- Coloured emblem on the wheel covers of a pool robot. People should see from the poolside that the wheels turn.
- Seat: the cover's flat face, 2.3 mm thick, ASA, inside a raised rim that starts at radius 70.5 mm.
- Three holes of 3.2 mm at radius 50 mm, at 84°, 204° and 324°.
- It should hide three slots in the cover, 12 mm wide, from radius 37.8 to 40.8 mm, centred at 79°, 199° and 319°.
- The same piece must serve both sides of the robot.
- It brushes along pool walls and stands in sun and chlorine. Nothing may stand out that hooks on a ladder.
- 120,000 a year, four on each robot.

Turning shows best on a shape with few, bold arms. Three arms match the three holes, and each arm is placed so that it covers one slot. They reach a radius of 70 mm, just inside the cover's rim.

The material is ASA in blue, which holds its colour in the sun and matches the cover's expansion. Injection moulding gives all of it in one shot: a star 3 mm thick whose edges slope by 15°, with no undercut that could hook on a ladder, and a smaller three-armed field sunk 1.2 mm into its face.

I leave the arms' swirl unmirrored. One mould then serves all four wheels.

Three 3 mm pegs go through the cover and are heat-staked behind it, with heads 5.4 mm across. Nothing shows in front, and scraping can't peel the star off as it could a sticker.

CAD program (FreeCAD, mm):

```python
"""Ornament."""

import math
import FreeCAD as App
import Part
from FreeCAD import Vector


def tan(degrees):
    return math.tan(math.radians(degrees))


def polar(r, degrees, centre=(0, 0)):
    return centre[0] + r * math.cos(math.radians(degrees)), centre[1] + r * math.sin(math.radians(degrees))


DRAFT = 0.6
Z = Vector(0, 0, 1)
COVER_T = 2.3
STAR = [(70, 92), (57, 75), (27, -25)]  # one arm of the ornament: radius, angle
STAR_FIELD = [(37, 82), (32, 70), (14, -42)]
STAR_T, STAR_PEG = 3, (50, 84)
PEG_D, STAKE_D, STAKE_H = 3, 5.4, 1.2


def pin(at, way, d, length, draft=DRAFT):
    """A round hole or peg, d across where it starts, that narrows on its way."""
    if draft:
        return Part.makeCone(d / 2, d / 2 - length * tan(draft), length, at, way)
    return Part.makeCylinder(d / 2, length, at, way)


def ringed(points, count, z=0.0):
    """The points (radius, angle) of one tooth or arm, repeated all round."""
    return [Vector(*polar(r, a + 360 * k / count), z) for k in range(count) for r, a in points]


def tapered(points, height, taper):
    """A solid on a counterclockwise outline that narrows along Z, with conical inner corners."""
    count = len(points)
    rise = Z * height
    inset = abs(height) * tan(taper)
    inward = [Z.cross(points[(i + 1) % count] - points[i]).normalize() for i in range(count)]

    faces = [Part.Face(Part.makePolygon(points + points[:1]))]
    arcs, ends, starts = {}, [], []
    for i, p in enumerate(points):
        before, after = inward[i - 1], inward[i]
        if before.cross(after).z > 0:
            end = start = p + rise + (before + after) * (inset / (1 + before.dot(after)))
        else:
            end = p + rise + before * inset
            start = p + rise + after * inset
            middle = p + rise + (before + after).normalize() * inset
            arcs[i] = Part.Arc(end, middle, start).toShape()
            turn = math.degrees(before.getAngle(after))
            faces.append(Part.makeLine(p, end).revolve(p, Z * -1, turn))
        ends.append(end)
        starts.append(start)

    rim = []
    for i in range(count):
        j = (i + 1) % count
        if i in arcs:
            rim.append(arcs[i])
        rim.append(Part.makeLine(starts[i], ends[j]))
        faces.append(Part.Face(Part.makePolygon([points[i], points[j], ends[j], starts[i], points[i]])))
    faces.append(Part.Face(Part.Wire(rim)))
    return Part.Solid(Part.Shell(faces))


def heat_stakes(spots, way, through):
    """Pegs through a wall, with their heads as set."""
    return [pin(p, way, PEG_D, through).fuse(pin(p + way * through, way, STAKE_D, STAKE_H, 0)) for p in spots]


star = tapered(ringed(STAR[::-1], 3), STAR_T, 15)
star = star.cut(tapered(ringed(STAR_FIELD[::-1], 3, STAR_T), -1.2, 40))
pegs = heat_stakes(ringed([STAR_PEG], 3), Z * -1, COVER_T)
star = star.fuse(pegs).removeSplitter()

result = star
Part.show(result)
```
